The wire handle of a small fibre module ends in two 0.9 stainless ends that face each other on one line, 0.4 apart. Design what joins them and gives the fingertip something to pull.

Each end is straight out to 5.25 from the middle, where its bend begins. Shut, the part lies in a groove of 1.82 diameter, only 0.16 deep, in the top of the module's nose and snaps out over a nub, with up to 10 N from a finger. Its colour tells technicians that the module is single-mode, so it must be blue right through and not wear off. It lives indoors at up to 70 °C, and 500,000 are needed each year.

Moulding the part straight onto the wire joins the two ends and makes the grip in one step, with no glue or crimp. I use blue PA6: it is tough enough for the snap, and the colour goes right through.

It is a plain round bar of 1.8 diameter, which drops into the 1.82 groove. Round the 0.9 wire that leaves an even wall of 0.45. In the middle, the plastic fills the 0.4 gap between the ends.

At 9.5 long it stops 0.5 short of each bend. The mould's steel needs that bit of straight wire to shut on. The end edges are rounded by 0.15, so that they don't scratch the finger.

CAD program (FreeCAD, mm):

```python
"""Grip sleeve. Moulded over both ends of the bail, which it joins."""

import FreeCAD as App
import Part
from FreeCAD import Vector

WIRE = 0.9
GRIP_L = 9.5
GRIP_D = 1.8
END_GAP = 0.4

X_AXIS = Vector(1, 0, 0)

# One half of the sleeve, from the middle to the +X end
half = Part.makeCylinder(GRIP_D / 2, GRIP_L / 2, Vector(0, 0, 0), X_AXIS)
end_edges = [e for e in half.Edges if e.CenterOfMass.x > GRIP_L / 2 - 0.01]
half = half.makeFillet(0.15, end_edges)
half = half.cut(
    Part.makeCylinder(WIRE / 2, GRIP_L, Vector(END_GAP / 2, 0, 0), X_AXIS)
)

grip = half.fuse(half.mirror(Vector(0, 0, 0), X_AXIS))

result = grip
Part.show(result)
```
